- Back half of a 230 V, Class II cabinet heater. It hangs the heater on a rail and carries everything inside.
- Datum: x from mid-width, y down from the outlet end, z forward from the rail's face (mm).
- Rail: EN 60715, 35 × 7.5, lips 1 thick, centred at y 72. A separate latch, 22 wide and 2 thick, slides 3.2 behind the base and holds the lower lip. Its spring, 24 long as fitted, bears on the base at y 121.
- Cover: outline 100 × 160 at z 32; snap tongues at x ±43, y 12; 2.9 screws at (±31.5, 151.5).
- Heating unit: seats at z 5.6, screwed from behind at (±16, 48.5) and (±24, 96.75); fan underside at z 18.5.
- Terminal block: underside z 13, screws at (±21, 147.5). Its two legs, 2.6 × 8 at (±5, 146), pass through the base and stop the latch. Supply wires with 2.5 mm² ferrules enter at x 0 and ±10, z 17.8.
- Load: 1.15 kg, centred about 60 in front of the rail.
- Air -45 to +70 °C. 20,000 a year.

The base must be stiff at the rail, insulating and flame-retardant, with many seats in one piece. That points to injection moulding in PA6-GF30 V0, with 2.5 mm walls and 2° of draft on the sides.

Three fixed hooks, the middle one 16 mm wide and the outer ones 10 mm, reach 2.7 mm behind the upper lip. The weight pulls there with 11.3 × 60 / 35 = 19 N, so each hook's 2.5 mm stem sees under 3 MPa. The slot is 1.2 mm for a 1 mm lip and flares at its mouth, so the lip can enter tilted.

Windows through the floor form the undersides of the hooks, latch guides and cover barbs without slides. The barb windows also let a screwdriver free the cover. Only the 5.5 mm wire entries need a slide.

The fan ribs set the width of the outer hooks. They stand at x ±34.75 and start at y 55.5, while the hooks' windows reach y 58.2. With outer hooks 16 mm wide, x 22 to 38, the ribs would cross the windows, and steel would be trapped between each rib and the hook behind it. At 10 mm, x 22 to 32 on each side, the windows end 1.2 mm short of the ribs. For the same reason the latch guides' windows pass the guides by only 0.2 mm at each end; with 0.5 mm, those at y 130 would reach 0.25 mm under the step.

The cover screws' bosses are cored from behind to avoid sink. Two ribs carry the fan. A raised step at the inlet end leaves room for the tool that draws the latch.

CAD program (CadQuery, mm):

```python
"""Base."""

from math import radians, tan
import cadquery as cq

WIDTH = 100
LENGTH = 160
SEAM = 32
WALL, EDGE_R, INNER_R, PLAY = 2.5, 1.2, 0.7, 0.2
SEAM_GROOVE = 0.3
SEAM_GROOVE_H = 0.6
DRAFT, WALL_DRAFT, BASE_DRAFT, SHUT_OFF = 0.5, 1, 2, 3
LIP, LIP_H = 1.1, 2
WINDOW_W = 74
SILL = 7
NOTCH_W = 18
NOTCH_Y = 4
CLEAR = 3.4
PILOT = 2.55
BOSS_D = 7
COVER_SCREWS = [(-31.5, 151.5), (31.5, 151.5)]
SNAP_X, SNAP_Y, SNAP_Z, TONGUE, EYE, BARB = 43, 12, 17, (6.8, 1.6), 3.5, 0.8
POST, POST_WINDOW, FAN_RIB_T, SEAT_D, SEAT_BORE = (3.2, 5), (5.4, 3.4), 1.7, 11, 7
PILLAR_D, PILLAR_BORE, PILLAR_FLOOR, ENTRY_D = 8.2, 4.5, 19, 5.5  # an entry passes the collar of a 2.5 mm2 ferrule
RAIL_Y, RECESS, RAIL_SLOT, REACH, FOOT = 72, 35.3, 1.2, 2.7, 5.5
RAIL_TOP, RAIL_LOW = RAIL_Y - RECESS / 2, RAIL_Y + RECESS / 2
HOOK_W, HOOK_T, HOOK_TIP, HOOK_LAND, HOOK_FLARE = 16, 2.5, 3, 1.1, 0.8
OUTER_X, OUTER_W = 27, 10  # outer hooks, narrower so that their windows clear the fan ribs
SHOULDER_X = 30
LATCH_W = 22
LATCH_T = 2
LATCH_GAP = 0.1
GUIDE_YS = (102, 130)
GUIDE_L = 10
GUIDE_GAP = 0.15
GUIDE_T = 3.5
GUIDE_H = 4.7
SPRING_Y = 97
SPRING_L = 24
SPRING_POST = (3.4, 4)
SPRING_POST_H = 3.6
LATCH_Z = -LATCH_GAP - LATCH_T
DUCT_FLOOR = 8.5
DUCT_Y = 6.7
AXIS_Z = 58.5
CORE_SCREWS = [(-16, 48.5), (16, 48.5)]
FAN_Y = 55
FAN_SIZE = 80
FAN_DEPTH = 38
FAN_PITCH = 71.5
LUG_W = 7.5
FAN_BACK = FAN_Y + FAN_DEPTH
CORE_SEAT = DUCT_FLOOR - (CORE_SCREWS[0][1] - DUCT_Y) * tan(radians(DRAFT))
GUARD_SCREWS = [(side * 24, FAN_BACK + LUG_W / 2) for side in (-1, 1)]
POLE_PITCH = 10
SCREW_YS = (143.5, 151.5)
TERMINAL = (7, 14, 8)
TERMINAL_Z = 15
WIRE_Z = 17.8
BLOCK_T = 1.8
EAR_X = 21
STEP_W, STEP_Y, STEP_Z, STOP_Y, STOP_L = 32, 138, 9.5, 146, 8
POLE_XS, TERMINAL_Y, BLOCK_Z = (POLE_PITCH, 0, -POLE_PITCH), sum(SCREW_YS) / 2, TERMINAL_Z - PLAY - BLOCK_T
BARRIER_T = POLE_PITCH - TERMINAL[0] - 2 * PLAY
STOPS = [(side * POLE_PITCH / 2, STOP_Y) for side in (-1, 1)]


def run(height, angle):
    return height * tan(radians(angle))


def grown(size, by):
    return size[0] + 2 * by, size[1] + 2 * by


def pair(x, y):
    return [(-x, y), (x, y)]


def pad(size, start, end, at=((0, 0),), draft=0, axis="z"):
    """Bosses or pockets along z or y, narrowing by their draft from start to end. size: a diameter or two sides."""
    profile = cq.Workplane("XY")
    profile = profile.rect(*size) if isinstance(size, tuple) else profile.circle(size / 2)
    one = profile.extrude(abs(end - start), taper=draft).solids().val()
    way = end - start
    planes = [cq.Plane((u, v, start), (1, 0, 0), (0, 0, way)) if axis == "z" else cq.Plane((u, start, v), (1, 0, 0), (0, way, 0)) for u, v in at]
    return cq.Workplane(obj=cq.Compound.makeCompound([one.moved(plane.location) for plane in planes]))


def across(profile, width, xs=(0,)):
    """A (y, z) profile, extruded to a width about each x."""
    bars = [cq.Workplane("YZ", origin=(x - width / 2, 0, 0)).polyline(profile).close().extrude(width).solids().val() for x in xs]
    return cq.Workplane(obj=cq.Compound.makeCompound(bars))


def hook_windows():
    """The slots behind the rail hooks and latch guides, open through the floor. The hooks flare, so that the lip enters tilted."""
    guides = [p for y in GUIDE_YS for p in pair(LATCH_W / 2 + GUIDE_GAP - (WALL + 1) / 2, y)]
    windows = [
        pad(grown(size, run(WALL + depth, SHUT_OFF)), WALL, -depth, at, SHUT_OFF)
        for size, depth, at in (((HOOK_W + 1, REACH + 1), RAIL_SLOT, [(0, RAIL_TOP + (REACH + 1) / 2)]),
                                ((OUTER_W + 1, REACH + 1), RAIL_SLOT, pair(OUTER_X, RAIL_TOP + (REACH + 1) / 2)),
                                ((WALL + 1, GUIDE_L + 2 * PLAY), GUIDE_GAP - LATCH_Z, guides))  # these end short of the step
    ]
    tip = RAIL_TOP + REACH
    flare = [(RAIL_TOP + HOOK_LAND, -RAIL_SLOT), (tip, -RAIL_SLOT - HOOK_FLARE), (tip + 1, -RAIL_SLOT)]
    flares = across(flare, HOOK_W + 1).union(across(flare, OUTER_W + 1, (-OUTER_X, OUTER_X)))
    return windows[0].union(windows[1]).union(windows[2]).union(flares)


def snap_windows():
    """The rooms under the two barbs; a screwdriver frees the cover through them."""
    return pad(POST_WINDOW, 0, SNAP_Z + 0.3, pair(SNAP_X, SNAP_Y + 0.1), SHUT_OFF)


def wire_entries():
    return pad(ENTRY_D, LENGTH, LENGTH - WALL - 1, [(x, WIRE_Z) for x in POLE_XS], SHUT_OFF, axis="y")


middle, inside = [(0, LENGTH / 2)], grown((WIDTH, LENGTH), -WALL)
base = (
    pad((WIDTH, LENGTH), SEAM, 0, middle, BASE_DRAFT)
    .edges("not(<Z or >Z)").fillet(EDGE_R)
    .cut(pad((2 * WIDTH, 2 * LENGTH), SEAM, SEAM - SEAM_GROOVE_H, middle))  # groove along the seam
    .union(pad(grown((WIDTH, LENGTH), -SEAM_GROOVE), SEAM, SEAM - SEAM_GROOVE_H, middle).edges("|Z").fillet(EDGE_R))
    .cut(pad(inside, SEAM, WALL, middle, BASE_DRAFT).edges("not(>Z)").fillet(INNER_R))
    .cut(pad(grown(inside, LIP + PLAY), SEAM, SEAM - LIP_H - 2 * PLAY, middle))  # rebate
)

# Outlet window, and the notch under it
base = (
    base.union(pad((NOTCH_W + 2 * WALL, 2 * WALL), WALL, DUCT_FLOOR - WALL - PLAY, [(0, NOTCH_Y)], DRAFT))
    .cut(pad((WINDOW_W, SEAM), 0, NOTCH_Y, [(0, SILL + SEAM / 2)], axis="y"))
    .cut(pad((NOTCH_W, 2 * SILL), 0, NOTCH_Y, axis="y"))
)

# Barbed posts for the cover
tip = SNAP_Y + TONGUE[1] / 2 - BARB
base = (
    base.union(pad(POST, WALL, SNAP_Z + EYE - 0.3, pair(SNAP_X, tip + POST[1] / 2 - PLAY), DRAFT))
    .cut(across([(tip - 0.4, SNAP_Z), (tip + 1.1, SNAP_Z + EYE), (tip - 0.4, SNAP_Z + EYE)], EYE, (-SNAP_X, SNAP_X)))
    .cut(snap_windows())
)

# Seats of the core and the guard, and ribs on which the fan lies
base = (
    base.union(pad(SEAT_D, WALL, CORE_SEAT - WALL, CORE_SCREWS + GUARD_SCREWS, BASE_DRAFT))
    .cut(pad(SEAT_BORE, 0, WALL, CORE_SCREWS + GUARD_SCREWS, BASE_DRAFT))
    .cut(pad(CLEAR + 0.6, WALL, SILL, CORE_SCREWS, WALL_DRAFT))
    .cut(pad(CLEAR - PLAY, WALL, SILL, GUARD_SCREWS, WALL_DRAFT))  # closer holes, which place the heating unit
    .union(pad((FAN_RIB_T, FAN_DEPTH - 1), WALL, AXIS_Z - FAN_SIZE / 2, pair(FAN_PITCH / 2 - 1, FAN_Y + FAN_DEPTH / 2), DRAFT))
)

# Bosses for the cover screws, cored from the back
base = (
    base.union(pad(PILLAR_D, WALL, SEAM, COVER_SCREWS, WALL_DRAFT))
    .union(pad((WALL, 5), WALL, SEAM - 3, [(x, y + 4.5) for x, y in COVER_SCREWS], DRAFT))
    .cut(pad(PILLAR_BORE, 0, PILLAR_FLOOR, COVER_SCREWS, WALL_DRAFT))
    .cut(pad(PILOT, SEAM, PILLAR_FLOOR + 2, COVER_SCREWS, DRAFT))
)

# Step that leaves room at the latch's eye, seats of the terminal block, wire entries
step = LENGTH - STEP_Y
base = (
    base.union(pad((STEP_W + 2 * WALL, step), WALL, STEP_Z, [(0, STEP_Y + step / 2 - WALL)], BASE_DRAFT))
    .cut(pad((STEP_W, step), 0, STEP_Z - WALL, [(0, STEP_Y + step / 2)], BASE_DRAFT))
    .union(pad((2, TERMINAL[1] - 2), STEP_Z, BLOCK_Z, [(x, TERMINAL_Y) for x in POLE_XS], DRAFT))
    .union(pad(BOSS_D, WALL, BLOCK_Z, pair(EAR_X, TERMINAL_Y), DRAFT))
    .cut(pad(PILOT, BLOCK_Z, WALL, pair(EAR_X, TERMINAL_Y), DRAFT))
    .cut(pad(grown((BARRIER_T, STOP_L), 0.1), STEP_Z, 0, STOPS))
    .cut(wire_entries())
)

# Rail hooks with their lead-in, shoulders, latch guides, spring post
base = (
    base.union(pad((HOOK_W, HOOK_T + REACH), 0, -FOOT, [(0, RAIL_TOP + (REACH - HOOK_T) / 2)], DRAFT))
    .union(pad((OUTER_W, HOOK_T + REACH), 0, -FOOT, pair(OUTER_X, RAIL_TOP + (REACH - HOOK_T) / 2), DRAFT))
    .union(pad((HOOK_W, HOOK_T), 0, PLAY - RAIL_SLOT, pair(SHOULDER_X, RAIL_LOW + HOOK_T / 2), DRAFT))
    .cut(across([(RAIL_TOP - 0.5, -FOOT), (RAIL_TOP + REACH, -HOOK_TIP), (RAIL_TOP + REACH, -FOOT)], WIDTH))
    .union(pad((WALL + GUIDE_T, GUIDE_L), 0, -GUIDE_H, [p for y in GUIDE_YS for p in pair((LATCH_W + GUIDE_T - WALL) / 2 + GUIDE_GAP, y)], DRAFT))
    .cut(hook_windows())
    .union(pad(SPRING_POST, 0, -SPRING_POST_H, [(0, SPRING_Y + SPRING_L + SPRING_POST[1] / 2)]))
)

result = base
```
